The last joint of a robot's wrist is a strain-wave set with a crossed roller bearing in front of it. This part joins the two and holds the bearing true to the gears.

Distances run forward from the front face of the gear set's outer ring:
- That ring is 50 mm across, with a 38 mm spigot 2 mm high, and eight M3 screws on a 44 mm circle pass through it.
- A flexing cup, 36 mm across, turns inside up to 15.1 mm; its 23 mm boss goes on to 17.5 mm.
- The bearing is 20 x 36 x 8 and starts at 17.5 mm. A retaining ring in front clamps its outer ring with the same eight screws; the retainer's rear face comes to 22.5 mm.
- All this swings in a fork 53 mm wide.
- Load: a 6 kg tool, 6.3 N m of tilt on the bearing.
- Outside it meets fumes and spatter.

One turned ring carries both seats, so gears and bearing share an axis. At the rear a 38 mm bore fits the gear ring's spigot and runs on past the flexing cup with 1 mm to spare. At the front a 35.99 mm seat grips the bearing lightly. Between them a lip, 1.5 mm thick with a 32 mm opening, supports the bearing's outer ring from behind and clears the cup's boss.

The length is 22.4 mm, 0.1 mm short of the retainer. That gap makes the eight screws clamp the bearing instead of the two housings.

All their force then bends the lip, and the usual 1.2 N m is too much for it. The screws then press with 16 kN on the 2 mm by which the lip stands out from the bearing's seat, on average 1 mm inside its root. Round the root's 113 mm that makes 16,000 x 1 / (113 x 1.5² / 6), or about 380 MPa; C45 yields at 300 to 490 MPa, by its heat treatment. So the screws must be tightened to 0.6 N m only. That makes 8 kN and 190 MPa, which the lip bears as drawn, or 1 kN for each screw, to which the tilt adds about 70 N.

The outside is 50 mm, which leaves 1.5 mm to the fork on each side. The screw holes then have only 1.3 mm of wall inside and outside, so the part is C45 steel. The seats are ground, and nickel plating protects the surface in the fumes.

CAD program (CadQuery, mm):

```python
"""Flange housing. z runs forward from the axis on which the wrist swings in its fork; the front face of the gear set's outer ring is at z = 33.5."""

import cadquery as cq

BEARING_GRIP = 0.01
UNIT_D, UNIT_PCD, UNIT_Z = 50, 44, (33.5, 56, 61)
RETAINER_GAP = 0.1  # the retainer stands off the flange housing, so that it clamps the bearing's outer ring
SPLINE_PILOT = 38
CUP_Z = 51
CLEAR = {3: 3.4, 4: 4.5, 5: 5.5, 6: 6.6, 8: 9, 10: 11, 12: 13.5}

start = UNIT_Z[0]
top = UNIT_Z[1] - RETAINER_GAP
lead = 0.3

outer_r = UNIT_D / 2
pilot_r = SPLINE_PILOT / 2
lip_r = 32 / 2
bearing_r = (36 - BEARING_GRIP) / 2
lip_z = CUP_Z - 1.5

# (radius, z) points, with a chamfer on every outer corner
profile = [
    (outer_r - lead, start),
    (outer_r, start + lead),
    (outer_r, top - lead),
    (outer_r - lead, top),
    (bearing_r + lead, top),
    (bearing_r, top - lead),
    (bearing_r, CUP_Z),
    (lip_r + lead, CUP_Z),
    (lip_r, CUP_Z - lead),
    (lip_r, lip_z + lead),
    (lip_r + lead, lip_z),
    (pilot_r, lip_z),
    (pilot_r, start + lead),
    (pilot_r + lead, start),
]
body = cq.Workplane("XZ").polyline(profile).close().revolve(360, (0, 0, 0), (0, 1, 0))

# Clearance holes
screw_holes = (
    cq.Workplane("XY", origin=(0, 0, start))
    .polarArray(UNIT_PCD / 2, 22.5, 360, 8)
    .circle(CLEAR[3] / 2)
    .extrude(top - start)
)

result = body.cut(screw_holes)
```
